- A rope pulls a rock drill's carriage along its feed. This part anchors the rope's end under the carriage's steel deck.
- Datum: the rope's axis, which runs 20 below the deck and parallel to it.
- The rope ends in an M20 stud, 125 long, locked by a nut at each side of the part. The nuts also set the rope's tension.
- Pull: 25 kN along the rope, reversing to slack many times an hour.
- Room: guide blocks lie 20 below the axis, and a spacer's face is 20 to the outer side.
- Strong shaking, water and rock dust.
- Two to a carriage, 120 a year.

What's wanted is a small, stiff block with a hole. It is sawn from S355 flat bar, drilled, bevelled round its foot, and welded to the deck's underside: 60 long, 36 wide and 38 high.

The room sets the cross-section. The block reaches 18 below the axis and 18 to each side, so it clears the guide blocks and the spacer by 2. An M20 nut measures about 34.6 over its corners, so it still bears fully on the 36 mm faces. Upwards, the block meets the deck at 20.

The hole is 21, which lets the stud slide while the nuts draw the rope tight.

A square foot would have no room for its weld. A fillet would run into the spacer, 2 away, and into the nuts, whose corners pass 2.7 below the deck. So all four edges of the foot have a bevel at 45°, which is filled with weld and ground flush with the block's faces. It is 8 deep along the sides but 5 at the ends, where 8 would come within 1.5 of the hole and the weld would melt into it.

The pull acts 20 from the weld: 25,000 × 20 = 500 Nm. On a weld 8 deep along the sides and 5 deep at the ends of a foot 60 long and 36 wide that is 500,000 / 14,700 = 34 MPa, with 25,000 / 1,160 = 22 MPa of shear, low enough for a weld that is loaded and unloaded all day. The length of 60 also leaves more than half of the 125 mm stud for nuts and adjustment.

CAD program (CadQuery, mm):

```python
"""Rope lug."""

import cadquery as cq

RAIL_PITCH = 140
SHOE_HALF = 45
RISER = 40
DECK_Z = RAIL_PITCH + SHOE_HALF + RISER
ROPE_Z = DECK_Z - RISER / 2
TAB_SIZE = 36
TAB_LENGTH = 60
SIDE_BEVEL, END_BEVEL = 8, 5  # round the foot, filled with weld and ground flush

u, v, foot = TAB_LENGTH / 2, TAB_SIZE / 2, DECK_Z - ROPE_Z


def bevelled(plane, half_width, bevel, half_length):
    """A bar along the plane's normal, with both corners of its foot bevelled."""
    return (
        cq.Workplane(plane)
        .polyline([
            (-half_width, -v),
            (half_width, -v),
            (half_width, foot - bevel),
            (half_width - bevel, foot),
            (-half_width + bevel, foot),
            (-half_width, foot - bevel),
        ])
        .close()
        .extrude(half_length, both=True)
    )


piece = bevelled("YZ", v, SIDE_BEVEL, u).intersect(bevelled("XZ", u, END_BEVEL, v))
piece = piece.cut(cq.Workplane("YZ").circle(21 / 2).extrude(u, both=True))

result = piece
```
